Two linear axes cross at right angles, and this plate joins them: the horizontal axis's carriage behind, a vertical column in front. Datum: carriage centre, y across, z up, in mm.

- Carriage: M5 threads at y ±34, ±61, z ±61.75; 4 mm dowels at y 0, z ±61.75. Its screws go in from the column's side, before the column, which then lies flat on that face.
- Column, 135 wide: M6 screws from behind at y ±38, z −114, 126, 306; 4 mm dowels at y −62.5, z −114 and 306.
- Chain arm on the rear face: M4 at y 51, z 157 and 177.
- Chain bracket on the +y edge: M4 at z 274 and 290.
- A motor hangs behind the column above z 460, with its leads below it.
- Load: 100 N m tilting the column away from the carriage.
- 60 a year.

The tilting load is easily carried. At the row of carriage screws, four 9.5 mm counterbores and a dowel leave about 96 mm of a 138 mm wide plate. At 12 mm thick that is 2,300 mm³, so 100 N m gives 43 MPa, ignoring the help of the column bolted to it. The screws share 100 / 0.1235 = 810 N among four.

The thickness comes from the edge: twelve millimetres lets the chain bracket's M4 threads sit in it with 4 mm of metal on each side.

I saw the plate from 6061-T6 flat bar and machine it to 138 × 495 mm, 1.5 mm wider than the column on each side. It runs from z −133 to 362, past the outermost column screws but short of the motor and its leads.

The carriage screws are sunk 5.5 mm so that the column lies flat over them. Dowel holes go right through. The carriage's two are reamed with the plate aligned and screwed to the carriage, before the column covers them; the column's two are reamed from behind once the axes are square.

CAD program (FreeCAD, mm):

```python
"""Adapter plate. x runs back from the face that the column lies on; y = 492 in the machine is this program's y = 0, the carriage's centre; z is the height in the machine, where the carriage's centre is at 1283."""

import FreeCAD as App
import Part
from FreeCAD import Vector

RIGHT = Vector(1, 0, 0)
FRONT = Vector(0, -1, 0)
CLEARANCE = {3: 3.4, 4: 4.5, 5: 5.5, 6: 6.6, 8: 9, 10: 11}
COUNTERBORE = {4: 7.5, 5: 9.5, 6: 11, 8: 14}
DOWEL = (4, 20)  # ISO 2338 m6 in H7 holes, reamed through both pieces once they are aligned
SMALL = dict(wide=135, high=72, rail=38, wing_holes=(-61, -34, 34, 61))
Y_AXIS = dict(**SMALL, at=425)
Z_AXIS = dict(**SMALL, mounts=(291, 471, 711))
Y_ORIGIN = (1695, 917, 1283)
ADAPTER, ADAPTER_Z = 12, (1150, 1645)
HEAD_Y = Y_ORIGIN[1] - Y_AXIS["at"]
Z_ORIGIN = (Y_ORIGIN[0] - Y_AXIS["high"] - 3 - ADAPTER, HEAD_Y, 1880)
Y_CHAIN = (60, 20, 70, 305, 150, 25)
Z_CHAIN = (35, 20, 43, 335, 505, 480)
CHAIN_HOLE = 12
Y_LOOP = (1738, 405, 1432.5)
Z_LOOP = (1531, HEAD_Y + 103, 1888)
Y_ARM_Y, Y_ARM_SCREWS = Y_LOOP[1] + Y_CHAIN[4] - CHAIN_HOLE, (1440, 1460)


def drill(points, way, d, depth):
    return [Part.makeCylinder(d / 2, depth, Vector(*p), way) for p in points]


def tap(points, way, m, depth=None):
    return drill(points, way, m, depth or 3 * m)


def clear(points, way, m, depth):
    return drill(points, way, CLEARANCE[m], depth)


def counterbore(points, way, m, seat_depth, depth):
    return drill(points, way, COUNTERBORE[m], seat_depth) + clear(points, way, m, depth)


def ream(points, way, through):
    """A dowel hole."""
    return drill(points, way, DOWEL[0], through)


def back_dowels(m):
    return [(x, m["wide"] / 2 - 5, 0) for x in (m["mounts"][0], m["mounts"][-1])]


def wing_dowels(m):
    return [(0, s * (m["wide"] / 2 - 5.75), m["high"] + 3) for s in (-1, 1)]


def wing_screws(m):
    return [(x, s * (m["wide"] / 2 - 5.75)) for x in m["wing_holes"] for s in (-1, 1)]


Z_MOUNTS = [(s * Z_AXIS["rail"], Z_ORIGIN[2] - x) for x in Z_AXIS["mounts"] for s in (-1, 1)]
ADAPTER_DOWELS = [(0, 0, Y_ORIGIN[2] + y) for _, y, _ in wing_dowels(Y_AXIS)] + [(0, -y, Z_ORIGIN[2] - x) for x, y, _ in back_dowels(Z_AXIS)]
Z_FIXED_END = Z_LOOP[2] - Z_CHAIN[3] + CHAIN_HOLE

w = Z_AXIS["wide"] / 2 + 1.5
part = Part.makeBox(ADAPTER, 2 * w, ADAPTER_Z[1] - ADAPTER_Z[0], Vector(0, -w, ADAPTER_Z[0]))

holes = counterbore([(0, y, Y_ORIGIN[2] + z) for y, z in wing_screws(Y_AXIS)], RIGHT, 5, 5.5, ADAPTER)
holes += clear([(0, y, z) for y, z in Z_MOUNTS], RIGHT, 6, ADAPTER)
holes += tap([(0, Y_ARM_Y - HEAD_Y, z) for z in Y_ARM_SCREWS], RIGHT, 4, ADAPTER)
holes += tap([(ADAPTER / 2, w, Z_FIXED_END + s * 8) for s in (-1, 1)], FRONT, 4)
holes += ream(ADAPTER_DOWELS, RIGHT, ADAPTER)
for hole in holes:
    part = part.cut(hole)

result = part
Part.show(result)
```
